Needed: the plate that carries a robot's scanning set, upright in front of the case's end wall. Origin at the case's centre; u to the rear, v up.

Four pillars with M5 threads hold it at (±70, ±55). On the case side hangs a recorder, 120 x 110, with M4 threads at (±53, ±30); it lies flat on the plate. On the outer side stands a scanner block, 90 mm square and centred at (0, 24), with M5 threads at ±38 each way. A shelf lies on top of that block, at v 69. A flat brace that steadies the shelf is screwed to the plate's front edge, at u -124, by two M4 at v 79 and 114. The guard's handles leave u ±170 free, but not all of that is the plate's. From u 96 to the rear, the end wall's plugs and leads reach out past it. At (-136, 30) the wall carries the emergency stop button, its head 24 mm across and 33 mm behind the plate, which a palm must be able to strike. The recorder's plugs turn outward under the plate, below v -68.

The set weighs up to 9 kg, centred 100 mm outward. Outdoors in rain. 12 a year.

Everything bolts to one flat plane, so a laser-cut plate does the job. Threads and countersinks follow in a jig. At 204 x 194 mm it still fits a small tumbler, which breaks its edges before anodising.

The brace decides the thickness: M4 threads in the edge of an 8 mm plate keep 2 mm of metal on each side. The load asks for less. 88 N x 0.1 m over a 140 mm width gives 6 MPa.

The scanner block's four screws come from the case side, and two of them lie under the recorder. All are countersunk there, so the recorder sits flat.

The outline covers the block and pillars, stops at v 69 where the shelf begins, and sends one 60 mm wide ear up to 127 at the front for the brace. The rest of the space above stays open.

Below v 55 the front edge stands back at u -80, for the stop button's sake. Carried straight down from the ear at u -124, it would stand level with the rim of the button's head and leave 51 mm to the handle, whose tube begins at u -175: fingers get in, a palm doesn't. The step opens 95 mm. It leaves the ear's root 25 mm across between its rounded corners, and even the whole 8.8 N m would put only 33 MPa on it.

CAD program (CadQuery, mm):

```python
"""Payload plate, drawn lying flat: x is u, y is v, and z points outward from its case side."""

import math
import cadquery as cq


def grid(a, b, u=0, v=0):
    """Four points, a and b to each side of (u, v)."""
    return [(u + i * a, v + k * b) for i, k in ((1, 1), (-1, 1), (-1, -1), (1, -1))]


PITCH = {2.5: 0.45, 3: 0.5, 4: 0.7, 5: 0.8, 6: 1, 8: 1.25, 12: 1.5, 16: 1.5, 22: 1}
CLEAR = {2.5: 2.9, 3: 3.4, 4: 4.5, 5: 5.5, 6: 6.6}
DRILL_POINT = 140
PAYLOAD_PILLARS = grid(70, 55)
PAYLOAD_T = 8
PAYLOAD_EDGE = -124
RECORDER_SCREWS = grid(53, 30)
SCANNER_RISE = 24
MOUNT_HALF = 45
MOUNT_SCREWS = grid(38, 38)
STAY_PLATE_SCREWS = [(0, 10), (0, 45)]


def tapped(origin, d, depth):
    """A blind thread; the core drill goes three pitches further."""
    core, end = (d - PITCH[d]) / 2, depth + 3 * PITCH[d]
    tip = end + core / math.tan(math.radians(DRILL_POINT / 2))
    return (
        cq.Workplane("XY", origin=origin)
        .polyline([(0, 0), (0, d / 2), (depth, d / 2), (depth, core), (end, core), (tip, 0)])
        .close()
        .revolve(360, (0, 0, 0), (1, 0, 0))
    )


MOUNT_TOP = SCANNER_RISE + MOUNT_HALF


def make_payload_plate():
    """Below the ear its front edge stands back, so that a palm reaches the stop button."""
    ear = MOUNT_TOP + 58
    plate = (
        cq.Workplane("XY")
        .polyline([(-80, -67), (80, -67), (80, MOUNT_TOP), (PAYLOAD_EDGE + 60, MOUNT_TOP),
                   (PAYLOAD_EDGE + 60, ear), (PAYLOAD_EDGE, ear), (PAYLOAD_EDGE, 55), (-80, 55)])
        .close()
        .extrude(PAYLOAD_T)
        .edges("|Z and (not (<X and >Y))").fillet(5)
        .edges("<X and >Y").fillet(2)
    )
    plate = (
        plate.faces(">Z").workplane(origin=(0, 0, 0))
        .pushPoints(PAYLOAD_PILLARS).hole(CLEAR[5])
        .faces(">Z").workplane(origin=(0, 0, 0))
        .pushPoints(RECORDER_SCREWS).hole(CLEAR[4])
    )
    # For ISO 10642 heads, 2.24 d across.
    plate = (
        plate.faces("<Z").workplane(origin=(0, SCANNER_RISE, 0))
        .pushPoints(MOUNT_SCREWS).cskHole(CLEAR[5], 2.24 * 5, 90)
    )
    for _, v in STAY_PLATE_SCREWS:
        plate = plate.cut(tapped((PAYLOAD_EDGE, MOUNT_TOP + v, PAYLOAD_T / 2), 4, 9))
    return plate


result = make_payload_plate()
```
